A shelf must lock by itself when fully drawn out, hold 75 N a side in both directions and let go under at most 20 N from a finger. This part lies on the inside face of the shelf's moving rail, where two clasps, 10 mm long and about 9 mm apart, can hold it 157 mm from the rail's front end. As the shelf comes out, two lugs on the next member travel along the rail from the front and stop centred at 240 mm; they are 7.5 mm long at the top, undercut at both ends to 6.3 mm at the foot, lie 5.6 to 6.8 mm either side of mid-height, and their tops pass 3.1 mm from the rail's face, with a ball retainer's back 5.75 mm from it. The finger can reach the part only ahead of 231 mm; 40,000 a year.

A single leaf can be ramp, catch and push button at once. It is hard 301 stainless strip, 0.8 × 20 mm, blanked along the grain and bent to inside radii of 3.2 mm.

From its root at 172 mm the leaf slopes 5 mm away from the rail over 75 mm. The lugs lift it as they arrive, and two side notches drop over them. The notches are 9 mm long for lugs of 7.5, so the leaf falls in freely, at the price of about 2 mm of play. The last 8 mm turn back toward the rail, so that a rounded knee rides on the retainer.

A second pair of notches leaves a neck 8.6 mm wide for the clasps, which locate the leaf lengthwise. I estimate 9 to 17 N to free it, still to be tested. Even 17 N at 231 mm gives 17 × 59 / 2.13 = 470 MPa at the root, well within hard strip.

The part in FreeCAD (millimetres):

```python
"""Lock spring. Its ramp climbs the two lugs and its notches drop over them, which stops the tray both ways.
A finger on the ramp frees it: the tray then goes home, or comes off its rails, and goes back on the same way.
The rail's face is at x = 11.5, and the leaf slopes from it toward x = 0; y runs from the rail's front end, z from mid-height."""

import math

import FreeCAD as App
import Part
from FreeCAD import Vector

SLIDE_W = 12.7
MEMBER_T = 1.2
TRAVEL = 458  # three quarters of the tray
CATCH_Y = 11
CATCH = (7.5, 3.9)
CLASP_Y = 157
CLASP_W = 10
CAGE_T = 0.4
CAGE_BACK_X = 5.35
LEAF_T, LEAF_CORNER = 0.8, 0.5
LOCK_W, LOCK_NECK, LOCK_NOTCH = 20, 8.6, 9
LOCK_FRONT, LOCK_ROOT, LOCK_KNEE, LOCK_TIP, LOCK_SKI = 146, 172, 247, 255, 1
STAGE = TRAVEL / 2
LEAF_R = 4 * LEAF_T
LOCK_SEAT = SLIDE_W - MEMBER_T - LEAF_T / 2
LOCK_X = CAGE_BACK_X + CAGE_T + LEAF_T / 2  # its rounded knee rides on the inner retainer
LOCK_NOTCHES = [(CLASP_Y, CLASP_W), (CATCH_Y + STAGE + (CATCH[0] - LOCK_NOTCH) / 2, LOCK_NOTCH)]
LOCK_LINE = [(LOCK_SEAT, LOCK_FRONT), (LOCK_SEAT, LOCK_ROOT), (LOCK_X, LOCK_KNEE), (LOCK_X + LOCK_SKI, LOCK_TIP)]


def side_line(line, offset):
    """The line moved sideways by offset (towards +x), with mitred corners."""
    headings = [math.atan2(b[0] - a[0], b[1] - a[1]) for a, b in zip(line, line[1:])]
    points = []
    for (x, y), before, after in zip(line, headings[:1] + headings, headings + headings[-1:]):
        middle = (before + after) / 2
        reach = offset / math.cos((after - before) / 2)
        points.append((x + reach * math.cos(middle), y - reach * math.sin(middle)))
    return points


def edge_at(shape, point):
    target = Vector(point[0], point[1], 0)
    return min(shape.Edges, key=lambda e: e.CenterOfMass.distanceToPoint(target))


back = side_line(LOCK_LINE, -LEAF_T / 2)
front = side_line(LOCK_LINE, LEAF_T / 2)

# the root bends towards the back, the knee towards the front; only the knee is rounded
outline = [Vector(x, y, -LOCK_W / 2) for x, y in back + front[::-1]]
leaf = Part.Face(Part.makePolygon(outline + outline[:1])).extrude(Vector(0, 0, LOCK_W))
leaf = leaf.makeFillet(LEAF_R, [edge_at(leaf, front[2])])
leaf = leaf.makeFillet(LEAF_R + LEAF_T, [edge_at(leaf, back[2])])

plan = Part.makeBox(SLIDE_W, LOCK_TIP - LOCK_FRONT, LOCK_W, Vector(0, LOCK_FRONT, -LOCK_W / 2))
for y, long in LOCK_NOTCHES:
    depth = LOCK_W - LOCK_NECK
    for z in (-LOCK_W / 2, LOCK_W / 2):
        plan = plan.cut(Part.makeBox(SLIDE_W, long, depth, Vector(0, y - long / 2, z - depth / 2)))
corners = [e for e in plan.Edges if abs(e.tangentAt(e.FirstParameter).x) > 0.99]
plan = plan.makeFillet(LEAF_CORNER, corners)

result = leaf.common(plan)
Part.show(result)
```
